Two aluminium clevises hinge on one M3 pin through a link 5 mm thick, which has a recess 5 mm wide and 0.5 mm deep around the pin on one side, and a pair of these parts, one on each side of the link, gives them their bearing. Counted from the link's middle, the first clevis's ear has its outer face at 5.3 mm with a 60° seat from 4.8 to 6 mm diameter, and the second's at 7.7 mm with a seat from 6.2 to 7.4 mm. Each ear is a blade 2.25 mm thick, 10 mm wide and about 30 mm long; both hinges must be free of play under loads that reverse, the play must be adjustable from outside, and 240 are needed a year.

One part has to centre two ears at once, so it carries two 60° cones in a row, set 2.4 mm apart like the ears' faces. Both cones and the thread are turned in one chucking, so that both ears touch together. Phosphor bronze runs well against aluminium.

Between the cones a 6.1 mm neck, just wider than the first seat's mouth, passes the second ear's bore. The larger cone grows to 7.6 mm, just past its seat, and ends in an 8 mm hexagon, 2 mm thick, for a spanner. I use hexagon bar, so the flats need no milling.

The bore is threaded M3. One copy is clamped against the link; the other is screwed about three quarters of a turn past first touch, 0.38 mm into the link's recess, shared by two ears. Each then springs with 3 × 69,000 × 9.5/30³ × 0.19 = 14 N, which takes out the play, and a nut locks it.

CAD program (build123d, mm):

```python
"""Clevis cone. Two cones, for one ear of each clevis; z = 0 is the link's middle. The pin's head clamps one copy to the link. The other is drawn as it
first touches; it is screwed in three quarters of a turn further, which springs each clevis shut with 14 N, and locked"""

import math
from build123d import *

CLEVIS_W = 13
CLEVIS_OFFSET = 1.2  # lets two equal clevises interleave on one pin
EYE_ANGLE, INNER_EYE, OUTER_EYE = 60, (4.8, 6), (6.2, 7.4)  # the ears' conical seats: bore and mouth
INNER_EAR, OUTER_EAR = CLEVIS_W / 2 - CLEVIS_OFFSET, CLEVIS_W / 2 + CLEVIS_OFFSET
CLEVIS_PIN_D = 3
CONE_FLATS = 8
CONE_HEAD = 2
CONE_PLAY = 0.1
LINK_T = 5


def section(*points):
    """Half section of a turned piece from (radius, height) corners; a third figure chamfers that corner."""
    with BuildSketch(Plane.XZ, mode=Mode.PRIVATE) as half:
        with BuildLine():
            Polyline(*[p[:2] for p in points], close=True)
        make_face()
        for r, z, size in (p for p in points if len(p) == 3):
            chamfer(half.vertices().sort_by_distance((r, z, 0))[0], size)
    return half.sketch


def on_cone(d, eye, ear):
    """Radius and height at which the cone of an ear's seat has this diameter."""
    return d / 2, ear + (d - eye[1]) / 2 / math.tan(math.radians(EYE_ANGLE / 2))


CONE_OUTSIDE = [((INNER_EYE[0] - CONE_PLAY) / 2, LINK_T / 2), on_cone(INNER_EYE[0] - CONE_PLAY, INNER_EYE, INNER_EAR), on_cone(OUTER_EYE[0] - CONE_PLAY, INNER_EYE, INNER_EAR),
                on_cone(OUTER_EYE[0] - CONE_PLAY, OUTER_EYE, OUTER_EAR), on_cone(OUTER_EYE[1] + 2 * CONE_PLAY, OUTER_EYE, OUTER_EAR)]
CONE_NECK = CONE_OUTSIDE[-1][1]
CONE_END = CONE_NECK + CONE_HEAD

with BuildPart() as cone:
    revolve(section((0, LINK_T / 2), *CONE_OUTSIDE, (0, CONE_NECK)), Axis.Z)
    with BuildSketch(Plane.XY.offset(CONE_NECK)):
        RegularPolygon(CONE_FLATS / 2, 6, major_radius=False)
    extrude(amount=CONE_HEAD)
    with Locations((0, 0, CONE_END)):
        Hole(CLEVIS_PIN_D / 2, CONE_END)

result = cone.part
```
